At the top of a robot's lifting shaft, a small ball bearing lets a bellows cap stand still while the shaft turns. Something has to hold the bearing on the shaft.

Zero is the bearing's upper face:
- Shaft end: M17 × 1 thread from +1.5 to +8 mm
- Bearing 6803: inner ring up to Ø19.9, outer ring from Ø20.1; only the inner ring turns with the shaft
- The cap surrounds the place with a Ø23.5 hole, 13 mm deep, and does not turn
- Tightened from above with a tubular spanner
- Under the inner ring, at -5 mm, the shaft has a Ø19 shoulder, which carries the bellows' pull and the cap's weight
- Light load on the nut: the push of the bellows when the shaft goes down and squeezes them, and the cap's jolts
- Dry indoor use; 800 needed a year

A ring nut with an M17 × 1 thread does this in one piece. It is turned from C45 bar and blackened, which is enough against rust in a dry room.

The nut may press only on the inner ring. A collar of Ø19.5, 1 mm high, does that and lifts the wider body clear of the outer ring, which stands still.

The body is Ø22.5. In the cap's Ø23.5 hole that leaves 0.5 mm all round, so the nut can turn without rubbing. At 7 mm high it catches 5.5 mm of thread, ample for a bellows, and ends 1 mm below the shaft's end. The shaft turns to and fro and would work a dry nut loose, so the thread is set with threadlocker, kept clear of the bearing.

A hexagon within Ø22.5 would be 19.5 mm across flats and leave 1.2 mm round the thread. Instead, two flats 20.5 mm apart are milled on the top 3 mm. They leave 1.75 mm, and a slotted tube reaches them from above.

The part in CadQuery (millimetres):

```python
"""Bearing nut."""

import cadquery as cq

CAP_BEARING = (17, 26, 5, 19.9)  # 6803
RING_NUT_D, RING_NUT_T, RING_NUT_FLATS, RING_NUT_FLAT_H, RING_NUT_COLLAR = 22.5, 7, 20.5, 3, (19.5, 1)

nut = (
    cq.Workplane("XY")
    .circle(RING_NUT_COLLAR[0] / 2)
    .extrude(RING_NUT_COLLAR[1])
    .faces(">Z")
    .workplane()
    .circle(RING_NUT_D / 2)
    .extrude(RING_NUT_T - RING_NUT_COLLAR[1])
    .faces(">Z")
    .edges()
    .chamfer(0.3)
    .faces(">Z")
    .workplane()
    .hole(CAP_BEARING[0])
)

flats = (
    cq.Workplane("XY", origin=(0, 0, RING_NUT_T - RING_NUT_FLAT_H))
    .pushPoints([(side * (RING_NUT_FLATS / 2 + 2), 0) for side in (1, -1)])
    .box(4, RING_NUT_D, RING_NUT_FLAT_H, centered=(True, True, False))
)

result = nut.cut(flats)
```
